A motor's round power receptacle has to stand upright on the housing's flat top strip, 41.4 mm wide, and this piece carries it and shelters the leads. Seen from above, with the receptacle's centre as zero and the motor's shaft end ahead, the receptacle has a 39 mm square flange, on a gasket 1 mm thick, with four M3 screws on a 31 mm square, and a Ø25 barrel and solder cups that hang 11 mm below the flange, under which the leads need 14 mm of free height; the housing offers two M4 threads, one 12 mm to the right and 5.5 mm ahead, the other 12 mm to the left and 5.5 mm behind. The earth lug's M4 screw, with a Ø9 washer, stands inside the block, 11.5 mm to the right and 4.5 mm behind, and the leads rise 12.6 mm behind the centre. The joint to the housing is a 2 mm rubber sheet that must end up 1.6 mm thick, so that IP65 holds while plugs are pulled by hand, on 20,000 motors a year.

The receptacle's flange and the strip's width leave room for a 41 mm square frame and no outside lugs, so the block is screwed down from inside.

It is die-cast in A380, open from top to bottom, with draft both ways. The wall is 3.1 mm at the top and 4.3 mm at the foot. Each corner thickens into a pillar for a blind M3 thread, 8 mm deep, so no screw opens a leak.

Two ears, 4 mm thick, reach inward over the M4 threads, and a key gets at them through the open top. Under each ear a Ø8 foot stands 1.6 mm proud. The feet land on the housing, so the rubber is squeezed by a fifth however hard the screws are turned.

At 23 mm high, the block leaves about 14.6 mm under the solder cups for the leads' loops.

The part in build123d (millimetres):

```python
"""Connector block. x points to the motor's rear, y to the right as seen from above with the shaft end ahead; z = 0 is the frame's underside, 1.6 above the housing."""

from math import acos, cos, radians, sin, tan
from build123d import *

DRAFT_LONG = 1
DRAFT_SHORT = 5
CAST_R = 1.5
CLEAR = {3: 3.4, 4: 4.5, 5: 5.5, 6: 6.6}  # ISO 273 clearance holes
PITCH = {3: 0.5, 4: 0.7, 5: 0.8, 6: 1.0}
PILLAR_R = 3.5
BLOCK_W, BLOCK_H, BLOCK_R, BLOCK_EDGE_R = 41, 23, 3, 0.6
BLOCK_WINDOW = 34
BLOCK_SCREW_XY = (5.5, -12)
EAR_R = 4.5
EAR_T = 4
FOOT_D = 8
FOOT_H = 1.6
PLUG_SCREWS = 31
SEAT_THREAD_L = 8


def polar(r, angle):
    return r * cos(radians(angle)), r * sin(radians(angle))


def spun(point, angle):
    """A point, or a corner with its radius, turned about the axis."""
    c, s = polar(1, angle)
    return (point[0] * c - point[1] * s, point[0] * s + point[1] * c, *point[2:])


def all_round(corners, count=4):
    """The corners of one sector, repeated clockwise round the axis."""
    return [spun(c, -360 * k / count) for k in range(count) for c in corners]


def lean(depth, angle):
    return depth * tan(radians(angle))


def outline(corners):
    """A sketch through corners (x, y) or (x, y, radius)."""
    if sum(a[0] * b[1] - a[1] * b[0] for a, b in zip(corners, [*corners[1:], corners[0]])) < 0:
        corners = corners[::-1]
    points, bends = [Vector(*c[:2]) for c in corners], []
    for k, p in enumerate(points):
        if len(corners[k]) == 2:
            bends.append((p, None, p))
            continue
        r, back, on = corners[k][2], (points[k - 1] - p).normalized(), (points[(k + 1) % len(points)] - p).normalized()
        half = acos(back.dot(on)) / 2
        bends.append((p + back * (r / tan(half)), p + (back + on).normalized() * (r / sin(half) - r), p + on * (r / tan(half))))
    edges = []
    for k, (start, middle, end) in enumerate(bends):
        if (start - bends[k - 1][2]).length > 1e-6:
            edges.append(Edge.make_line(bends[k - 1][2], start))
        if middle is not None:
            edges.append(Edge.make_three_point_arc(start, middle, end))
    return Face(Wire(edges))


def section(corners):
    """Half a section through the axis, from corners (radius, z), to be revolved."""
    return outline(corners).moved(Location(Plane.XZ))


def cone(d, z0, z1, draft):
    """The section of a boss or core pin that is d across at z0 and narrows toward z1."""
    return section([(0, z0), (d / 2, z0), (d / 2 - lean(abs(z1 - z0), draft), z1), (0, z1)])


def pin(d, z0, z1, draft):
    return Solid.revolve(cone(d, z0, z1, draft), 360, Axis.Z)


def tapped(size, depth):
    """A blind tapped hole, down from z = 0: the thread, three more pitches of its core, and the drill's point."""
    core, floor = (size - PITCH[size]) / 2, -depth - 3 * PITCH[size]
    return Solid.revolve(section([(0, 0), (size / 2, 0), (size / 2, -depth), (core, -depth), (core, floor), (0, floor - lean(core, 20))]), 360, Axis.Z)


PLUG_HOLES = all_round([(PLUG_SCREWS / 2, PLUG_SCREWS / 2)])
BLOCK_SCREWS = all_round([BLOCK_SCREW_XY], 2)


def window_corners(width):
    """A square window between the pillars of a receptacle's four screws."""
    pillar = PLUG_SCREWS / 2 - PILLAR_R
    return all_round([(-pillar, width / 2, CAST_R), (pillar, width / 2, CAST_R), (pillar, pillar, min(PILLAR_R, width / 2 - pillar - CAST_R))])


def connector_block_casting():
    (x, y), wall = BLOCK_SCREW_XY, BLOCK_WINDOW / 2 + 1
    ear = [(x - EAR_R, y + EAR_R, EAR_R), (x - EAR_R, -wall), (x + EAR_R, -wall), (x + EAR_R, y + EAR_R, EAR_R)]
    with BuildPart() as casting:
        with BuildSketch():
            RectangleRounded(BLOCK_W, BLOCK_W, BLOCK_R)
        extrude(amount=BLOCK_H, taper=DRAFT_LONG)
        fillet(casting.edges().group_by(Axis.Z)[-1], BLOCK_EDGE_R)
        extrude(outline(window_corners(BLOCK_WINDOW)).moved(Pos(0, 0, BLOCK_H)), amount=-BLOCK_H, taper=2, mode=Mode.SUBTRACT)
        # Two ears for the screws. Their feet stand on the housing, and so set the gasket's squeeze
        for turn in (0, 180):
            extrude(outline([spun(c, turn) for c in ear]), amount=EAR_T, taper=DRAFT_SHORT)
        with Locations(*BLOCK_SCREWS):
            add(pin(FOOT_D, 0, -FOOT_H, DRAFT_SHORT))
    return casting.part


with BuildPart() as block:
    add(connector_block_casting())
    with Locations(*BLOCK_SCREWS):
        Hole(CLEAR[4] / 2, depth=EAR_T)
    with Locations(*[(x, y, BLOCK_H) for x, y in PLUG_HOLES]):
        add(tapped(3, SEAT_THREAD_L), mode=Mode.SUBTRACT)

result = block.part
```
